The rear half of a 4,251 mm awning cassette. Everything in the awning hangs on it, and it hangs on the vehicle's wall brackets. 2,000 a year; outdoors, in rain and salt air.

Sizes are (depth from the rear, height over the underside), in mm:
- Bracket hooks: upstands at depth 7 to 15.6, tops at heights 108 and 218. Bracket feet bear at depth 12.8, heights 22 to 32.
- Locks from below: a tongue at depth 16.3 to 21.6, heights 3.8 to 25.4, pulls the housing down.
- Two arm supports, each 110 long, slide in from the ends. Each has an upward hook at depth 25.8 to 41, top at 218, and a foot out to depth 69.6. Each tips outward with 810 Nm.
- Two roller brackets, each 15 thick, slide into the same tracks and end flush with the housing. The motor's head, 30 long, sits against one of them, and the hand crank enters it at mid-length.
- Cover: 7 mm bead at (23.6, 325), neck upward. Gutter: 5 mm bead at (29, 165), pinned at mid-length by one 2.9 mm tapping screw.
- End plates on 4.8 mm tapping screws.
- At one end, an M16 cable gland, an M5 earth screw, and a hand crank from below at depth 56.

The cover, gutter, locks, arm supports and roller brackets slide in from the ends, and the brackets hook on along the length, so one constant section can hold them all. I extrude it in 6063-T6, saw it, drill it and paint it. The back wall and floor are 3.2 mm thick.

The arm supports decide the upper track. 810 Nm over about 190 mm between hook and foot pulls its lip outward with 4.3 kN. On 110 mm of a 5 mm lip, 7 mm below its root, that is 4,300 × 7 / 458 = 66 MPa. The track's shelf lies at the same height as the upper wall hook, so the pull passes straight through the back wall into the bracket.

A 13 mm lip on the floor keeps the supports' feet in. Two short legs behind the wall form the lock's track, and the upper one leans on the bracket feet. Bead channels and the screw port are open on one side, which keeps them simple to extrude. Four 8 mm holes drain the floor.

The model, in FreeCAD:

```python
"""Back housing."""

import math

import FreeCAD as App
import Part
from FreeCAD import Vector

length = 4267  # over the end plates' screws
plate_t = 4
end = length / 2 - plate_t - 4
floor_u = 74
wall, back = 3.2, 22
inside = back + wall
ribs = (42, 62, 80)
hooks, hook_t, hook_lip, track_u = (218, 108), 5, 14, 41  # wall grooves and the upper track
floor_lip = 13
bead, gutter_bead, bead_d = (back + wall / 2, 325), (29, 165), 7
gutter_pilot = 2.3
gutter_screw_angle = 55
housing_port = (29, 296)
port_d = 3.8
gland_z, earth_z, lead_x, gland_hole, earth_hole = 275, 245, 2096, 16.5, 5.5
drain_x = (-2050, -1800, 1800, 2050)
drain_d = 8
housing_drain_u = 50
roller_bracket_t = 15
motor_head = 30
motor_x = end - roller_bracket_t
crank_x = motor_x - motor_head / 2
crank_u = 56
crank_hole = 16


def strip(points, thickness, radius):
    """A wall of a profile, along its centre line."""
    points = [Vector(*p, -end) for p in points]

    def side(run):
        return Vector(-run.y, run.x, 0) * (thickness / 2)

    here = points[0] + side((points[1] - points[0]).normalize())
    edges = []
    for line in (points, points[::-1]):  # out along one side, back along the other
        runs = [(q - p).normalize() for p, q in zip(line, line[1:])]
        for corner, a, b in zip(line[1:-1], runs, runs[1:]):
            p = corner - a * radius + side(a)
            q = corner + b * radius + side(b)
            centre = corner + (b - a) * radius
            middle = centre + (a - b).normalize() * (p - centre).Length
            edges += [Part.LineSegment(here, p).toShape(), Part.Arc(p, middle, q).toShape()]
            here = q
        p, q = line[-1] + side(runs[-1]), line[-1] - side(runs[-1])
        edges += [Part.LineSegment(here, p).toShape(), Part.LineSegment(p, q).toShape()]
        here = q
    return Part.Face(Part.Wire(edges)).extrude(Vector(0, 0, 2 * end))


def channel(body, centre, bore, mouth, angle, rim=2.5):
    """The body with a round channel for a screw, bead or rope, with its mouth toward angle."""
    reach = bore / 2 + rim + 0.5
    ring = Part.makeCylinder(bore / 2 + rim, 2 * end)
    hollow = Part.makeCylinder(bore / 2, 2 * end)
    slot = Part.makeBox(reach, mouth, 2 * end, Vector(0, -mouth / 2, 0))
    for shape in (ring, hollow, slot):
        shape.Placement = App.Placement(Vector(*centre, -end), App.Rotation(Vector(0, 0, 1), angle))
    return body.fuse(ring).cut(hollow).cut(slot)


mid = back + wall / 2
part = strip(
    [(mid, bead[1] - 5), (mid, wall / 2), (floor_u - wall / 2, wall / 2), (floor_u - wall / 2, floor_lip)], wall, 2
)
for z in hooks:  # grooves that hang on the wall brackets
    part = part.fuse(strip([(mid, z + hook_t / 2), (4.5, z + hook_t / 2), (4.5, z - hook_lip)], hook_t, 3))
z, u = hooks[0] + hook_t / 2, track_u + hook_t / 2
part = part.fuse(strip([(mid, z), (u, z), (u, hooks[0] - hook_lip)], hook_t, 3))
for z, tip in ((wall / 2, 8), (27.6, 21)):  # the slide locks' track
    part = part.fuse(strip([(inside, z), (14.4, z), (14.4, tip)], wall, 2))
for z in ribs:
    low, high = Vector(inside + 1, z - 2, -end), Vector(inside + 1, z + 2, -end)
    nose = Part.Arc(low, Vector(inside + 3, z, -end), high).toShape()
    root = Part.makePolygon([high, Vector(inside - 1, z + 2, -end), Vector(inside - 1, z - 2, -end), low])
    part = part.fuse(Part.Face(Part.Wire([nose, *root.Edges])).extrude(Vector(0, 0, 2 * end)))
part = part.removeSplitter()
part = channel(part, bead, bead_d + 0.6, 4, 90, 3)
part = channel(part, gutter_bead, 5.6, 3, 0, 2.8)
part = channel(part, housing_port, port_d, 2, 0, 2.8)

for z, d in ((gland_z, gland_hole), (earth_z, earth_hole)):
    part = part.cut(Part.makeCylinder(d / 2, wall + 1, Vector(back, z, -lead_x), Vector(1, 0, 0)))

angle = math.radians(gutter_screw_angle)
outward = Vector(math.cos(angle), math.sin(angle), 0)
gutter_screw = Vector(*gutter_bead, 0) + outward * 5.6
part = part.cut(Part.makeCylinder(gutter_pilot / 2, 11, gutter_screw, outward * -1))

for x in drain_x:
    part = part.cut(Part.makeCylinder(drain_d / 2, wall + 1, Vector(housing_drain_u, 0, x), Vector(0, 1, 0)))
part = part.cut(Part.makeCylinder(crank_hole / 2, wall + 1, Vector(crank_u, 0, -crank_x), Vector(0, 1, 0)))

result = part.removeSplitter()
Part.show(result)
```
